- Job: seats a drone's rotor motor on the top of its arm tube, and lines it up.
- Datum: where the motor's shaft line meets the tube's axis; z up along the shaft.
- Tube: 42 mm outside. It runs along x and rises 5° toward +x.
- Motor: flat foot 79 mm across at z 34, held by four M6 screws from below at (±19, ±26.5), in sleeves 9 mm outside.
- The motor draws its cooling air through its open foot.
- A 6 mm pin parallel to the shaft crosses the tube at x 22, up to z 29.
- A lower half closes against this part on the tube's mid-plane and follows its outline.
- Loads: 400 N along the shaft, 17 N m about it.
- Rain, dust, crop chemicals. 80,000 a year.

Round tube below, flat motor above, 5° between them: a moulded saddle takes up all three. PA6-GF30 suits 80,000 a year, and the mould's parting follows the tilted tube.

The body is 92 x 72 mm, so the motor's round foot overhangs it by about 4 mm at each side; the bosses at the screws carry it. Inside, it is open toward the motor. Walls and ribs are 2 to 3 mm thick, except for the short webs between the tube's bore and the sleeve holes, which thin to about 0.85 mm at the parting; the ribs run through the screw bosses and along the middle. About 3 mm of material covers the tube.

Air has to reach the motor's foot, so each end has a 50 mm wide vent above and beside the tube, and each side a 20 mm one.

The saddle is bored 42.1 mm, which leaves a thin film for adhesive. The pin's blind hole keeps it from turning round the tube or sliding along it. The M6 screws pass through 15 mm bosses with room for the metal sleeves, so most of their clamp bypasses the nylon, which would creep under it.

CAD program (CadQuery, mm):

```python
"""Motor base. The ribbed saddle under a motor, with four vents that let air in under the motor's foot. Its seat leans by WEDGE from the tube."""

import math

import cadquery as cq

RIB_DRAFT = 0.6
WALL = 2.5
SPACER_SEAT = 9.1
BOND = 0.1
TUBE_D = 42
WEDGE = 5
BASE_L = 92
BASE_W = 72
BASE_R = 22
BASE_TOP = 34
END_VENT, SIDE_VENT = 50, 20
MOTOR_SCREWS = [(x, y) for x in (-19, 19) for y in (-26.5, 26.5)]
PEG_X = 22
PEG_D = 6
PEG_Z = (-26, 29)

HEIGHT = BASE_TOP + 6
lean_cos, lean_sin = math.cos(math.radians(WEDGE)), math.sin(math.radians(WEDGE))
tube_in_base = cq.Plane((0, 0, 0), (lean_cos, 0, lean_sin), (-lean_sin, 0, lean_cos))
along_tube = cq.Plane((0, 0, 0), (0, 1, 0), (lean_cos, 0, lean_sin))
upward = cq.Plane((0, 0, -6), (1, 0, 0), (0, 0, 1))
downward = cq.Plane((0, 0, BASE_TOP), (1, 0, 0), (0, 0, -1))


def oblong(w, h, r):
    return cq.Sketch().rect(w, h).vertices().fillet(r)


def above_tube(offset):
    """The space over the leaning plane, offset from the tube's axis."""
    return cq.Workplane(tube_in_base).workplane(offset=offset).rect(3 * BASE_L, 3 * BASE_W).extrude(2 * BASE_L)


def tube(d):
    return cq.Workplane(along_tube).circle(d / 2).extrude(BASE_L, both=True)


# The room inside the walls and the vents, less the ribs and bosses
room = (
    cq.Workplane(downward)
    .placeSketch(oblong(BASE_L - 5.6, BASE_W - 5.6, BASE_R - 2.8))
    .extrude(HEIGHT, taper=RIB_DRAFT)
    .union(cq.Workplane(downward).rect(BASE_L + 10, END_VENT).extrude(HEIGHT, taper=RIB_DRAFT))
    .union(cq.Workplane(downward).rect(SIDE_VENT, BASE_W + 10).extrude(HEIGHT, taper=RIB_DRAFT))
    .intersect(above_tube(3.5))
    .cut(tube(TUBE_D + 6))
    .cut(
        cq.Workplane(upward)
        .pushPoints([(-19, 0), (0, 0), (19, 0)])
        .rect(2.8, 2 * BASE_W)
        .extrude(HEIGHT, taper=RIB_DRAFT)
    )
    .cut(cq.Workplane(upward).rect(2 * BASE_L, 2.8).extrude(HEIGHT, taper=RIB_DRAFT))
    .cut(cq.Workplane(upward).pushPoints(MOTOR_SCREWS).circle(15 / 2).extrude(HEIGHT, taper=RIB_DRAFT))
    .cut(
        cq.Workplane("XY")
        .pushPoints([(PEG_X, 0)])
        .circle((PEG_D + 6) / 2)
        .extrude(PEG_Z[1] + WALL, taper=RIB_DRAFT)
    )
)

piece = (
    cq.Workplane(upward)
    .placeSketch(oblong(BASE_L, BASE_W, BASE_R))
    .extrude(HEIGHT, taper=RIB_DRAFT)
    .intersect(above_tube(0))
    .cut(room)
    .cut(tube(TUBE_D + BOND))
    .cut(cq.Workplane("XY").pushPoints([(PEG_X, 0)]).circle((PEG_D + 0.1) / 2).extrude(PEG_Z[1] + 0.2))
    .cut(
        cq.Workplane(downward)
        .pushPoints(MOTOR_SCREWS)
        .circle((SPACER_SEAT + 0.8) / 2)
        .extrude(HEIGHT, taper=RIB_DRAFT)
    )
)

result = piece
```
